- This short pipe joins the oil bath of a hydro generator to the ball valve through which the bath is filled, sampled and emptied.
- Its axis points straight out from the shaft, at height 80 over the stator frame's top.
- Drum wall: radii 527 to 542. The joint must be oil-tight, and nothing may stand into the bath.
- Valve: female G3/4, with its inner face at radius 586 and a port 16 deep. It weighs about 0.4 kg with lever and plug.
- Bath: the floor's top is at height 85. In front of the pipe a well goes down to 67, and the bath should empty into the valve as far as possible.
- Oil: ISO VG 46, standing at 255, so 1.5 kPa.
- 50 pieces a year, each for 25 years.

Pipe of 26.9 x 3.2 is the natural stock: its outside is just over the 26.44 of a G3/4 thread, so the thread is cut straight on it. Under the thread's root, 24.1 across, 1.8 of wall remains round the 20.5 bore. The oil's 1.5 kPa and a valve of 0.4 kg ask for far less.

The bore's lowest line is at 80 − 10.25 = 69.75. That is 15 below the floor's top and under 3 above the well's sole, so the well keeps only a puddle.

The piece is 71 long. Its plain end lies flush with the drum's bore, and 12 enters the valve's port, which is 4 deeper, so the pipe doesn't bottom in it. The thread runs on for 5 outside the valve.

S235 suits the weld to the drum. It is welded in after the bracket's stress relief, which keeps furnace scale off the thread.

CAD program (FreeCAD, mm):

```python
"""Oil nipple."""

import FreeCAD as App
import Part
from FreeCAD import Vector

RELIEF_W = 4.5
PIPE_THREAD_OUT = 5  # the length of a pipe's thread that stays outside its port
EDGE = 1
BIG_EDGE = 2
DRUM_R, DRUM_T = 542, 15
BATH_R = DRUM_R - DRUM_T
VALVE_R = 617
VALVE_L = 62
NIPPLE = dict(d=26.9, wall=3.2, thread=26.441, pitch=1.814, inside=12, long=VALVE_R - VALVE_L / 2 - BATH_R)  # G3/4


def section(*points):
    """The half section of a round piece from (radius, height) corners."""
    corners = [Vector(r, 0, z) for r, z in points]
    return Part.Face(Part.makePolygon(corners + corners[:1]))


def root_d(d, pitch):
    """The diameter to which the thread's tip is chamfered, just under its root."""
    return round(d - 1.5 * pitch, 1)


def threaded_pipe(d, wall, thread, pitch, inside, long):
    """The origin is where it leaves the port into which it is screwed with thread sealant; z points from there in toward the shaft, to the plain end."""
    bore, crest, root, run_out = d / 2 - wall, thread / 2, root_d(thread, pitch) / 2, PIPE_THREAD_OUT + RELIEF_W
    half = section((bore, -inside), (root, -inside), (crest, BIG_EDGE - inside), (crest, run_out), (d / 2, run_out + EDGE), (d / 2, long), (bore, long))
    return half.revolve(Vector(0, 0, 0), Vector(0, 0, 1), 360)


result = threaded_pipe(**NIPPLE)
Part.show(result)
```
